- Lets one person work a gate valve with two hands. Anticlockwise opens, and the wheel must say so.
- Datum: underside of the hub, on a vertical axis.
- Drive sleeve: 44.95 mm seat, 37.5 high, above a 49.95 mm shoulder. Key 10 wide and 32 long, standing 3 mm proud.
- Above: a 68 mm washer at 40 mm, clamped by a nut.
- Below: a PTFE-lined bearing flange 65 mm across, 0.6 mm away, on which the hub bears with 13 kN when opening. A boss 106 mm across lies 3.1 mm below the datum.
- Torque: 118 Nm to shut, at no more than 500 N for each hand; 475 Nm in overload.
- Width limit 350 mm.
- Weather and gloves; 3,000 a year.

Hand force sets the diameter. At 306 mm over a 24 mm rim, the hands pull 282 mm apart, and 118 Nm needs 418 N from each. That leaves something for a dry thread and stays inside the width limit.

Ductile iron, sand cast and powder coated, gives rim, spokes and hub in one piece, parted in the rim's middle plane. Four spokes taper from 28 × 20 mm at the hub to 20 × 14 at the rim. If two of them take the whole 475 Nm, each sees 1.68 kN × 104 mm over about 1,880 mm³, or 93 MPa.

The hub is 74 mm across, so its underside covers the bearing flange. The rim's centre stands 23 mm above the hub's underside, which leaves 14 mm between rim and boss level. That alone is too little for a gloved finger, but the boss ends 76 mm inside the rim, so fingers can close round it.

The bore is turned to 45 mm and the keyway broached. Both ends of the hub are faced, 40 mm apart, for which the casting needs 2 mm more on each. The underside is finished to Ra 0.4, because it turns on the lined flange under 13 kN, and bore and ends stay free of powder. Bare iron rusts in the weather and would then scour the lining, so the underside gets water-resistant grease when the wheel is fitted, and again whenever the valve is serviced. An arrow cast on each spoke, 2 mm proud, points the way to open. Alone it wouldn't say whether that way opens or shuts, so the word OPEN stands between hub and arrow on each spoke, in letters 8 mm high and about 2 mm proud.

The model, in CadQuery:

```python
"""Handwheel. Origin in the middle of its rim, 23 mm above the underside of the hub."""

import math
import cadquery as cq

KEY_B = 10
KEY_HUB = 3.3
WHEEL_D = 306
RIM_D = 24
SPOKES = 4
HUB_D, HUB_H, HUB_LOW = 74, 40, 23
HUB_BORE = 45
SPOKE_IN, SPOKE_OUT = (28, 20), (20, 14)  # width and height at the hub and at the rim
ARROW_X, ARROW_TOP, ARROW = 85, 10.5, [(3, -9), (3, -1), (8, -1), (8, 1), (1, 9.5)]  # cast on each spoke, pointing the way to open
WORD_X, WORD_TOP, LETTER_PITCH, STROKE_W = 45, 11.2, 8, 1.5  # the word OPEN, cast between hub and arrow
OPEN = [  # each letter's strokes, as the ends of their middle lines: x, y, x, y
    [(0, -3.25, 0, 3.25), (4.5, -3.25, 4.5, 3.25), (0, -3.25, 4.5, -3.25), (0, 3.25, 4.5, 3.25)],
    [(0, -4, 0, 4), (0, 3.25, 4.5, 3.25), (0, -0.25, 4.5, -0.25), (4.5, -0.25, 4.5, 3.25)],
    [(0, -4, 0, 4), (0, 3.25, 5.25, 3.25), (0, 0, 4.5, 0), (0, -3.25, 5.25, -3.25)],
    [(0, -4, 0, 4), (4.5, -4, 4.5, 4), (0, 3.25, 4.5, -3.25)],
]


def mirrored(points):
    """The corners of an outline that is symmetric left and right, from those of its right half."""
    return points + [(-x, y) for x, y in points[::-1] if x]


def spoke_section(wide, high):
    return cq.Sketch().rect(wide, high).vertices().fillet(0.4 * high)


def is_spoke_root(edge):
    """Whether an edge is where a spoke meets the hub or the rim."""
    c = edge.Center()
    distance = math.hypot(c.x, c.y)
    on_spoke = min(abs(c.x), abs(c.y)) < 15 and abs(c.z) < 10
    return on_spoke and (30 < distance < 40 or 125 < distance < 135)


def stroke(x1, y1, x2, y2):
    """One stroke of a letter, rooted in the spoke."""
    return (
        cq.Workplane("XY")
        .rect(math.hypot(x2 - x1, y2 - y1), STROKE_W)
        .extrude(3, taper=2)
        .rotate((0, 0, 0), (0, 0, 1), math.degrees(math.atan2(y2 - y1, x2 - x1)))
        .translate(((x1 + x2) / 2, (y1 + y2) / 2, WORD_TOP - 3))
    )


def wheel_casting():
    r, hub, top = (WHEEL_D - RIM_D) / 2, HUB_D / 2, HUB_H - HUB_LOW
    wheel = (
        cq.Workplane("XZ")
        .polyline([(0, -HUB_LOW), (hub - 0.7, -HUB_LOW), (hub, 0), (hub - 0.5, top), (0, top)])
        .close()
        .revolve(360, (0, 0, 0), (0, 1, 0))
        .edges(">Z or <Z")
        .fillet(2)
    )
    rim = cq.Workplane(obj=cq.Solid.makeTorus(r, RIM_D / 2)).rotate((0, 0, 0), (0, 0, 1), 45)
    wheel = wheel.union(rim)

    spoke = (
        cq.Workplane("YZ", origin=(hub - 10, 0, 0))
        .placeSketch(
            spoke_section(*SPOKE_IN),
            spoke_section(*SPOKE_OUT).moved(cq.Location(cq.Vector(0, 0, r - hub + 10))),
        )
        .loft()
    )
    for i in range(SPOKES):
        wheel = wheel.union(spoke.rotate((0, 0, 0), (0, 0, 1), i * 360 / SPOKES))
    wheel = wheel.edges().filter(is_spoke_root).fillet(4)

    arrow = (
        cq.Workplane("XY", origin=(ARROW_X, 0, 0))
        .polyline(mirrored(ARROW))
        .close()
        .extrude(ARROW_TOP, taper=2)
    )
    sign = arrow
    for i, letter in enumerate(OPEN):
        for ends in letter:
            sign = sign.union(stroke(*ends).translate((WORD_X + i * LETTER_PITCH, 0, 0)))
    for i in range(SPOKES):
        wheel = wheel.union(sign.rotate((0, 0, 0), (0, 0, 1), i * 360 / SPOKES))
    return wheel


bore = cq.Workplane("XY").circle(HUB_BORE / 2).extrude(HUB_H, both=True)
keyway = cq.Workplane("XY").box(HUB_BORE / 2 + KEY_HUB, KEY_B, 2 * HUB_H, centered=(False, True, True))

result = wheel_casting().cut(bore).cut(keyway)
```
